Inside a table controller, this socket receives the plug of the air hose.

Datum: the middle of the mounting wall, on the plug's axis; positive into the case.

- Mounting wall: 1.6 mm thick, with a slot 9.1 mm wide, open at the top; its floor is 4.55 mm below the axis. A rib under the case's lid, 1.6 mm thick and 7 mm wide, ends 4.55 mm above the axis and holds the socket down. In front of it, the space between two cheeks is 15.6 mm wide.
- The case's outer wall begins at -10.6 mm.
- Plug: a 6.3 mm spigot to +1.0 mm, with a 4 x 1.5 mm O-ring in a 4.1 mm groove at -2.5 mm. An 8.2 mm bead lies from -7.9 to -7.4 mm, with slopes of 30° in front and 50° behind.
- Behind, a 5 x 3 mm silicone tube is pushed on.
- Air: -50 to +80 kPa, which pushes the plug out with 3 N.
- One hand pushes the plug straight in with 15 N at most. It must hold against a 10 N tug, yet come out by hand.
- 30,000 a year.

The user has one hand, so the plug must click in without a twist or a button. Two arms, 4 mm wide and 1 mm thick, spring from the front flange and drop 0.45 mm behind the plug's bead. The bead meets them about 6.1 mm from their roots: 1.5 x 1 x 0.45 / 6.1² = 1.8% strain, which acetal takes repeatedly. The estimate is 10 N in and 19 N out, to be tested.

The arms stand 1 mm clear of the 9 mm body, so they can swing freely. Their slopes match the bead's: 30° to enter, 50° to hold.

The 6.6 mm socket squeezes the O-ring by about 18%. It starts with a cone from 7.3 mm, so that the ring isn't cut.

Two 14 mm flanges straddle the mounting wall with 0.2 mm on each side and take push and pull. A 9 mm square waist between them stops it turning. The mould parts along the axis and forms the arms without slides; a pin from each end makes socket and air way.

CAD program (FreeCAD, mm):

```python
"""Air port. The socket for the hose plug; its two flanges straddle the mounting wall, and its square waist keeps it from turning.

x = 0 is the socket's mouth, 5.7 mm in front of the mounting wall's middle; x runs into the case.
PORT_X (the mouth), SADDLE_X (the wall's middle) and HOSE_PLUG_X are measured from the middle of the case."""

import math
import FreeCAD as App
import Part
from FreeCAD import Vector

BARB_D = 3.8
BARB_CREST = 4.4
BARB_L = 7.5
AIR_BORE = 1.8
CASE_L = 120
SHELL_INSET = 1.5
PORT_X, PORT_L, PORT_D, PORT_BORE, PORT_FLANGE, SADDLE_X, SADDLE_T = -51.2, 10.4, 9, 6.6, 14, -45.5, 1.6
PORT_FLANGE_T = 1.2
FLANGE_XS = [SADDLE_X - PORT_X + side * (SADDLE_T / 2 + 0.2) + min(side, 0) * PORT_FLANGE_T for side in (-1, 1)]
HOSE_PLUG_X = SHELL_INSET - CASE_L / 2
BEAD_D = 8.2
BEAD_X = 5.1
CATCH = 0.45
ARM_W, ARM_T, ARM_GAP, LEAD_ANGLE, HOLD_ANGLE = 4, 1, 1, 30, 50  # 10 N to push in and 19 N to pull out, against 3 N from the air


def face(points):
    return Part.Face(Part.makePolygon(points + points[:1]))


def turned(points):
    """A body of revolution from (radius, distance along x) points."""
    return face([Vector(s, r, 0) for r, s in points]).revolve(Vector(0, 0, 0), Vector(1, 0, 0), 360)


def barb(start):
    """The outline of a hose barb, from its shoulder to its tip."""
    return [(r / 2, start + s) for r, s in ((BARB_D, 0), (BARB_D, BARB_L - 3.5), (BARB_CREST, BARB_L - 3.2), (BARB_D - 0.1, BARB_L))]


def prism(outline, length):
    """An outline of (x, z) points, drawn out along y."""
    return face([Vector(x, -length / 2, z) for x, z in outline]).extrude(Vector(0, length, 0))


def run_of(rise, angle):
    return rise / math.tan(math.radians(angle))


def port_pin():
    """The socket and the drafted air bore behind it."""
    deep, shank, air = PORT_L - 2.5, BEAD_D / 2 - CATCH, AIR_BORE / 2 - 0.05
    tip, root = deep + 1.3, 35
    socket = [(0, -20), (shank, -20), (shank, 0), (PORT_BORE / 2, 1.2), (PORT_BORE / 2 - 0.08, deep), (air, tip)]
    return turned(socket + [(air + (root - tip) * math.tan(math.radians(0.6)), root), (0, root)])


def latch_arm():
    """Fast at the front flange only. Its barb has a flat slope to let the bead in and a steep one to hold it; the socket's pin hollows its crest."""
    inner, bead, crest = PORT_D / 2 + ARM_GAP, BEAD_D / 2, BEAD_D / 2 - CATCH - 0.15
    hold = lambda z: HOSE_PLUG_X + BEAD_X - PORT_X - 0.05 + run_of(z - bead, HOLD_ANGLE)
    land = hold(crest) - 0.1
    tip, root = land - run_of(bead + 0.2 - crest, LEAD_ANGLE), FLANGE_XS[0] + 0.5
    return prism([(root, inner), (hold(inner), inner), (hold(crest), crest), (land, crest), (tip, bead + 0.2), (tip, inner + ARM_T), (root, inner + ARM_T)], ARM_W)


r = PORT_D / 2
front, back = FLANGE_XS
groove = r - 1  # between the flanges, filled by the square waist
body = turned([
    (0, 0), (r, 0),
    (r, front), (PORT_FLANGE / 2, front), (PORT_FLANGE / 2, front + PORT_FLANGE_T), (groove, front + PORT_FLANGE_T),
    (groove, back), (PORT_FLANGE / 2, back), (PORT_FLANGE / 2, back + PORT_FLANGE_T), (r, back + PORT_FLANGE_T),
    (r, PORT_L - 1.5), (r - 2, PORT_L), *barb(PORT_L), (0, PORT_L + BARB_L),
])
waist_l = SADDLE_T + 1
waist = Part.makeBox(waist_l, PORT_D, PORT_D, Vector(SADDLE_X - PORT_X - waist_l / 2, -r, -r))
arm = latch_arm()
opposite_arm = arm.rotated(Vector(0, 0, 0), Vector(1, 0, 0), 180)

part = body.multiFuse([waist, arm, opposite_arm]).removeSplitter()
result = part.cut(port_pin()).removeSplitter()
Part.show(result)
```
